The open top of an underwater crawler's frame is a level ring, 635 mm long and 526 mm wide outside, and this is its long side. At each corner it meets a 40 mm square cross tube and stands on a post that is 60 mm lengthwise, 40 mm wide and 238 mm tall; sheet guards are screwed to its outer face with M5 rivet nuts (7 mm body), 10 mm from each end and 30 mm below the top. The two rails together may carry 3 kN of gear, and a tether lug welded on one of them, over a post, can pull 3.5 kN lengthwise, 11 mm above its top. It floods on every dive in fresh water. Build rate: 120 pieces a year.

The corner has to close without caps and take the cross tube flush, so both ends are mitred at 45 degrees: 635 mm on the outside, 555 mm inside. The stock is 40 x 40 x 2 tube in S235, sawn, drilled in a jig and coated with the welded frame.

With half the 3 kN at mid-span between the posts, 515 mm apart, the moment is 1,500 x 515 / 4 = 193 N m. On 3.0 cm³, net of the drain and vent holes, that is 64 MPa. The tether's 3.5 kN adds 12 MPa over the tube's 294 mm², and far more by bending: it pulls 31 mm above the rail's axis, and goes down through the posts. At worst, with all of it on this side's two posts and no hold at their feet, the rail's end below the lug takes 3,500 x 31 + 1,750 x 258 = 560 N m, which is 161 MPa on the full 3.47 cm³. With the 12 MPa, and at most 28 MPa from the gear at that end, it comes to some 200 MPa, below the 235 MPa at which S235 yields.

Two 7 mm holes in the outer face take the rivet nuts, so the thin wall needs no tapped thread. One 6 mm hole in the middle of the underside drains the tube and lets wax in. It lets no air out, though: with that hole alone, the level rail would trap up to 0.77 litres, which the water only squeezes. So the hole is drilled on through the top wall as a 6 mm vent, which gear set down there must leave open.

The model, in build123d:

```python
"""Top rail, along z; the origin is on the tube's axis, 20 mm in from one outer end, with x toward the outer face and y up."""

import math
from collections import namedtuple
from build123d import *

HEIGHT = 520
RivetNut = namedtuple("RivetNut", "d body length head head_t thread")
RAIL = 40
WALL = 2
FRAME_REAR = -280
FRAME_FRONT = 355
CAGE_NUT = RivetNut(5, 7, 10, 10, 1, 5.5)  # as set
DRAIN = 6  # the tube drains, and is waxed inside, through the lower hole; its air leaves through the upper one
CAGE_SCREW_IN = 10
CAGE_SCREW_Z = (490, 420)
PITCH = {3: 0.5, 4: 0.7, 5: 0.8, 6: 1, 8: 1.25, 10: 1.5, 12: 1.75, 16: 1.5, 20: 1.5}
Drilled = namedtuple("Drilled", "at along d depth tap blind", defaults=(False, False))
Tube = namedtuple("Tube", "w h wall length holes mitre", defaults=(0,))


def facing(at, way):
    return Plane(at, z_dir=way).location


def core_drill(d):
    return round(d - PITCH[d], 2) if d < 3 else math.ceil(round(10 * (d - PITCH[d]), 1)) / 10


def drilled_depth(hole):
    return hole.depth + 3 * PITCH[hole.d] if hole.tap and hole.blind else hole.depth


def cutters(holes):
    """The room of each drilled hole; a blind thread has its core hole and the drill's point below it."""
    out = []
    for hole in holes:
        r, deep = hole.d / 2, drilled_depth(hole)
        core = core_drill(hole.d) / 2 if hole.tap else r
        floor = [(core, hole.depth), (core, deep)] * hole.tap + [(0, deep + 0.6 * core)] if hole.blind else [(0, deep)]
        out.append(turned([(0, -0.5), (r, -0.5), (r, hole.depth), *floor]).moved(facing(hole.at, hole.along)))
    return out


def turned(half_section, holes=(), fillets=()):
    """fillets: corners of the section to round, as (r, z, radius)."""
    with BuildPart() as part:
        with BuildSketch(Plane.XZ) as half:
            Polygon(*half_section, align=None)
            for r, z, radius in fillets:
                fillet(half.vertices().sort_by_distance((r, z, 0))[0], radius)
        revolve(axis=Axis.Z)
        if holes:
            add(cutters(holes), mode=Mode.SUBTRACT)
    return part.part


def drains(h, *stations, way=-1):
    return [Drilled((0, way * h / 2, z), (0, -way, 0), DRAIN, 5) for z in stations]


def nut_holes(w, spots, ways=(1,)):
    return [Drilled((way * w / 2, y, z), (-way, 0, 0), CAGE_NUT.body, 5) for y, z in spots for way in ways]


FRAME_L = FRAME_FRONT - FRAME_REAR
TOP_RAIL = Tube(RAIL, RAIL, WALL, FRAME_L - RAIL, nut_holes(RAIL, [(CAGE_SCREW_Z[0] - HEIGHT + RAIL / 2, z - RAIL / 2) for z in (CAGE_SCREW_IN, FRAME_L - CAGE_SCREW_IN)]) + drains(RAIL, (FRAME_L - RAIL) / 2) + drains(RAIL, (FRAME_L - RAIL) / 2, way=1), 45)
tube = TOP_RAIL

with BuildPart() as part:
    with BuildSketch(Plane.XY.offset(-tube.w)):
        RectangleRounded(tube.w, tube.h, 2 * tube.wall)
        RectangleRounded(tube.w - 2 * tube.wall, tube.h - 2 * tube.wall, tube.wall, mode=Mode.SUBTRACT)
    extrude(amount=tube.length + 2 * tube.w)
    slope = math.tan(math.radians(tube.mitre))
    split(bisect_by=Plane((0, 0, 0), z_dir=(slope, 0, 1)))
    split(bisect_by=Plane((0, 0, tube.length), z_dir=(slope, 0, -1)))
    if tube.holes:
        add(cutters(tube.holes), mode=Mode.SUBTRACT)

result = part.part
```
